The robot's rear end needs one light shell for its instruments; five a year. Datum: rear axle; y toward the robot's middle, z up.

It sits between side plates with inner faces at x ±36.5, held by M3 screws at (y 1, z 19) and (38.5, 12). The plates end at y -14. It carries:

- a camera bracket, M3 at x ±20, y -37, z 54
- a video computer 64 × 30 × 12, M3 at x ±25, y 81
- a lid with a lamp, M3 at x ±38.5, y 26.5 and 93.5, z 116
- a 16 mm stop button on the left, struck by a palm
- a 16 mm buzzer, an M6 switch and an M8 charge socket
- a nose plate that closes it from below, 2.9 mm tapping screws at x ±28, y 30, z 0 and, through two tabs, at x ±42, y -34, z 15

A 12 mm harness with plugs fitted leaves on the right, in a 15 mm grommet; a separate 7 mm lead is clamped to the shell. Two thin leads leave the tower at z 98: the camera's, 3 mm, on the left at y 44, and a 4 mm network lead on the right at y 64. Below z 28 and within x ±28, servo plugs and their leads need the room beyond y 40. Tyres stand at x ±76. Above z 60 the next section folds up to y 105. Damp air.

The shell changes width twice and has openings on five sides, and five are needed a year, so it is printed in nylon powder. It is open below and on top. That lets the powder out and gives access for wiring.

Beyond the side plates' ends a nose, 84 mm wide, carries switch, charge socket and camera. Between the plates the shell narrows to 69 mm, and bosses bridge the last 2 mm to each plate. Above z 62 it widens into a 90 mm tower for the video computer. The tower ends at y 100, 5 mm short of the folding section.

Walls are 2 mm to save weight. Each screw hole, switch and button gets a 3 mm land that reaches 5 mm past its edge. For the stop button that isn't enough: a palm's push goes on from the land into the wall round it. Taken as a strip 54 mm high, fixed at its ends 80 mm apart, a 2 mm wall sees 66 MPa under a blow of 200 N, and printed nylon breaks at about 48. So the tower's left wall is 3 mm thick throughout, with the extra millimetre on its inside; that brings 29 MPa.

The harness port is a slot open to the rim, because the plugs are already on. Threaded inserts take the screws of lid, side plates and harness clamp.

CAD program (build123d, mm):

```python
"""Tail housing."""

from build123d import *

CLEAR = {2: 2.2, 2.5: 2.9, 3: 3.4, 4: 4.3}
INSERT_D = 4
INSERT_HOLE = 7
TAPPING_PILOT = 2.3
SKIN, LAND = 2, 5  # the thin walls; how far the 3 mm lands reach past a screw hole, switch, button or the harness port
SERVO_D = 44
HORN_H = 2.5
PITCH_OFFSET = 10  # with the two sizes above, it sets the side plates' places
ARM_DRIVEN = SERVO_D + HORN_H - PITCH_OFFSET  # centre plane to the inside of each side plate
GROMMET_HOLE = 15
LEAD_D = 4.5
WALL, CORNER = 3, 4
NOSE_W, NOSE_FRONT, NOSE_BACK, NOSE_TOP = 84, -46, -15, 54
SADDLE_W, SADDLE_END = 69, 50
SADDLE_FOOT, SADDLE_STEP, SADDLE_CLIP = 40, 28, (27, 55)  # below the step it leaves room for the servos' plugs; the screw of the 7 mm lead's clamp
SADDLE_BOLTS = [(1, 19), (38.5, 12)]  # (y, z), clear of the wheel servo outside each side plate
TOWER_W, TOWER_LOW, TOWER_INSET = 90, 62, 6.5
TAIL_TOWER = (20, 100, 116)
TOWER_PORT, TOWER_LEAD = (22, 28), (36, 98)  # ahead of the back face; the port's depth under the lid, the leads' height
TAIL_CAMERA_LEAD = 44
TAB_Y = -34
TAB_BOLT = 15
NOSE_PLATE_BOLTS = [(-28, 30), (28, 30)]
MOUNT_BOLTS = [(-20, -37), (20, -37)]
SWITCH_Z, CHARGE_AT, BUZZER_AT, PANEL_HOLE = 22, (-23, 16), (2, 39), 16.3
STOP_AT = (72, 90)  # on the tower's left side, clear of wheel and lamp ring, where a palm strikes it
VIDEO_AHEAD = 19
VIDEO_HOLES = [(-25, 0), (25, 0)]
LOW, HIGH = (Align.CENTER, Align.CENTER, Align.MIN), (Align.CENTER, Align.CENTER, Align.MAX)


def facing(point, way):
    """A place at the point whose z axis points that way."""
    return Location(Plane(origin=point, z_dir=way))


def drill(points, way, d, depth, mode=Mode.SUBTRACT):
    """Holes that enter at the points, in a face that looks that way; with Mode.ADD, bosses under that face."""
    with Locations(*[facing(p, way) for p in points]):
        Cylinder(d / 2, depth, align=HIGH, mode=mode)


def level(spots, z):
    return [(x, y, z) for x, y in spots]


def block(x0, x1, y0, y1, z0, z1, radius=0, mode=Mode.ADD):
    """A box between those faces, with rounded upright edges."""
    with BuildSketch(Plane.XY.offset(z0)) as plan:
        with Locations(((x0 + x1) / 2, (y0 + y1) / 2)):
            RectangleRounded(x1 - x0, y1 - y0, radius) if radius else Rectangle(x1 - x0, y1 - y0)
    extrude(plan.sketch, z1 - z0, mode=mode)


def in_wall(point, way, width, wall, top, play=0.0, mode=Mode.ADD):
    """An upright strip of a wall whose outer face looks that way, from the point up to top; play comes off its sides and faces."""
    middle, size = Vector(point) - Vector(way) * wall / 2, (wall - 2 * play, width - 2 * play)
    with Locations(middle):
        Box(*(size if way[0] else size[::-1]), top - middle.Z, align=LOW, mode=mode)


def lay_in(point, way, d, wall, top):
    """A port that is open to the rim: a lead is laid into it with its plugs and its grommet or gland on."""
    drill([point], way, d, wall)
    in_wall(point, way, d, wall, top, mode=Mode.SUBTRACT)


def port_land(point, way, d, wall, top):
    """Brings a thin wall to its full thickness round such a port."""
    in_wall(Vector(point) - Vector(0, 0, d / 2 + LAND), way, d + 2 * LAND, wall, top)


def tower_bolts(front, back):
    return [(s * (TOWER_W / 2 - TOWER_INSET), y) for s in (-1, 1) for y in (front + TOWER_INSET, back - TOWER_INSET)]


def tower_port(front, back, top):
    return TOWER_W / 2, back - TOWER_PORT[0], top - TOWER_PORT[1]


def saddle_clip(side):
    return side * SADDLE_CLIP[0], SADDLE_END, SADDLE_CLIP[1]


def housing(front, back, top, camera_lead, data_lead_z, clip_side, openings):
    """Nose, saddle and tower as one shell, open below and on top. The saddle sits between the side plates. Leads and harness are laid into slots; the lid covers their tops, and a separate filler closes the harness slot above its grommet."""
    nose, saddle, tower, w = NOSE_W / 2, SADDLE_W / 2, TOWER_W / 2, SKIN
    holes = [*openings, (level(MOUNT_BOLTS, NOSE_TOP), (0, 0, 1), CLEAR[3]), ([(x, back - VIDEO_AHEAD + y, TOWER_LOW) for x, y in VIDEO_HOLES], (0, 0, -1), CLEAR[3])]
    with BuildPart() as part:
        block(-nose, nose, NOSE_FRONT, NOSE_BACK, 0, NOSE_TOP, CORNER)
        chamfer(part.edges().group_by(Axis.Z)[0], 1)  # room for the nose plate's bends
        block(-saddle, saddle, NOSE_BACK - w, SADDLE_FOOT, 0, NOSE_TOP)
        block(-saddle, saddle, front, SADDLE_END, SADDLE_STEP, TOWER_LOW)
        block(-tower, tower, front, back, TOWER_LOW, top, CORNER)
        block(-nose + w, nose - w, NOSE_FRONT + w, NOSE_BACK - w, 0, NOSE_TOP - w, CORNER - w, Mode.SUBTRACT)
        block(-saddle + w, saddle - w, NOSE_BACK - 2 * w, SADDLE_FOOT - w, 0, NOSE_TOP - w, mode=Mode.SUBTRACT)
        block(-saddle + w, saddle - w, front + w, SADDLE_END - w, SADDLE_STEP + w, TOWER_LOW + w, mode=Mode.SUBTRACT)
        block(-tower + WALL, tower - w, front + w, back - w, TOWER_LOW + w, top, CORNER - w, Mode.SUBTRACT)  # the left wall is thicker, for a palm's blow on the stop button
        for x, y in tower_bolts(front, back):
            block(x - LAND, x + LAND, y - LAND, y + LAND, top - 12, top, 2)
        drill(level(tower_bolts(front, back), top), (0, 0, 1), INSERT_D, INSERT_HOLE)
        port_land(tower_port(front, back, top), (1, 0, 0), GROMMET_HOLE, WALL, top)
        lay_in(tower_port(front, back, top), (1, 0, 0), GROMMET_HOLE, WALL, top)
        for s, lead in ((-1, (camera_lead, TOWER_LEAD[1])), (1, (back - TOWER_LEAD[0], data_lead_z))):
            lay_in((s * tower, *lead), (s, 0, 0), LEAD_D, WALL, top)
            pads = [(s * ARM_DRIVEN, y, z) for y, z in SADDLE_BOLTS]
            drill(pads, (s, 0, 0), 9, INSERT_HOLE + 1.5, Mode.ADD)
            drill(pads, (s, 0, 0), INSERT_D, INSERT_HOLE)
            drill([(s * nose, TAB_Y, TAB_BOLT)], (s, 0, 0), 8, 9, Mode.ADD)
            drill([(s * nose, TAB_Y, TAB_BOLT)], (s, 0, 0), TAPPING_PILOT, 9)
        drill([saddle_clip(clip_side)], (0, 1, 0), 9, INSERT_HOLE + 1.5, Mode.ADD)
        drill([saddle_clip(clip_side)], (0, 1, 0), INSERT_D, INSERT_HOLE)
        for x, y in NOSE_PLATE_BOLTS:
            block(x - LAND, x + LAND, y - LAND, y + LAND, 0, 10)
        drill(level(NOSE_PLATE_BOLTS, 0), (0, 0, -1), TAPPING_PILOT, 10)
        for points, way, d in holes:
            drill(points, way, d + 2 * LAND, WALL, Mode.ADD)
        for points, way, d in holes:
            drill(points, way, d, WALL)
    return part.part


CHARGE_MOUTH, BUZZER_MOUTH, STOP_MOUTH = (CHARGE_AT[0], NOSE_FRONT, CHARGE_AT[1]), (SADDLE_W / 2, *BUZZER_AT), (-TOWER_W / 2, *STOP_AT)

result = housing(*TAIL_TOWER, TAIL_CAMERA_LEAD, TOWER_LEAD[1], 1, [([(0, NOSE_FRONT, SWITCH_Z)], (0, -1, 0), 6.3), ([CHARGE_MOUTH], (0, -1, 0), 8.3), ([BUZZER_MOUTH], (1, 0, 0), PANEL_HOLE), ([STOP_MOUTH], (-1, 0, 0), PANEL_HOLE)])
```
